This part is the fixed side of a vibration mount. It hangs from a drone's frame, and a camera head hangs from it on four rubber dampers.

Requirements, measured from the centre of the mount:

- Four M3 standoffs above, at x = ±8 and y = ±11 mm, with screws from below
- Four dampers at x = ±17 and y = ±17 mm; each snaps into a 6 mm hole in a panel 1.5 mm thick, and its 12 mm ball lies directly below
- An 8 mm way at the centre for the camera's leads
- The head weighs less than 100 g; with 10 g of shock, that is 2.5 N at each damper
- Outdoor use, in damp air
- 50 pieces a year

Everything here lies in one plane, so a flat sheet does the job. I drill and rout it from 1.5 mm phenolic laminate, the thickness that the dampers' grooves need. It is stiff, light and needs no finish.

The plate is 48 mm square. Its corner radius of 7 mm is concentric with the damper holes, which leaves an even 4 mm of material round each one at the corner. The four screw holes are 3.4 mm.

The screw heads share the underside with the dampers. Their centres lie 10.8 mm apart, so a 5.5 mm head clears the 12 mm ball by 2 mm.

Each damper pulls with 2.5 N over that same 10.8 mm, 27 N mm. Spread over a strip 12 mm wide, this is about 6 MPa. An 8 mm hole at the centre passes the leads.

CAD program (build123d, mm):

```python
"""Camera plate."""

from build123d import *

SUB = Mode.SUBTRACT
CLEAR = {2: 2.4, 3: 3.4, 4: 4.5}  # clearance holes


def four(x, y):
    return [(x, y), (-x, y), (-x, -y), (x, -y)]


CAMERA_PLATE_T = 1.5
CAMERA_POSTS, DAMPERS, DAMPER_HOLE = four(8, 11), four(17, 17), 6


def xy(z=0):
    return Plane.XY.offset(z)


def circles(plane, points, d):
    with BuildSketch(plane) as sketch:
        with Locations(*points):
            Circle(d / 2)
    return sketch.sketch


def pads(plane, points, w, h, r=0):
    with BuildSketch(plane) as sketch:
        with Locations(*points):
            if r >= min(w, h) / 2:
                SlotOverall(max(w, h), min(w, h), rotation=90 * (h > w))
            else:
                RectangleRounded(w, h, r) if r else Rectangle(w, h)
    return sketch.sketch


O = [(0, 0)]
WAY_D = 8

with BuildPart() as plate:
    extrude(pads(xy(), O, 48, 48, 7), CAMERA_PLATE_T)
    extrude(circles(xy(), DAMPERS, DAMPER_HOLE), CAMERA_PLATE_T, mode=SUB)
    extrude(circles(xy(), CAMERA_POSTS, CLEAR[3]), CAMERA_PLATE_T, mode=SUB)
    extrude(circles(xy(), O, WAY_D), CAMERA_PLATE_T, mode=SUB)

result = plate.part
```
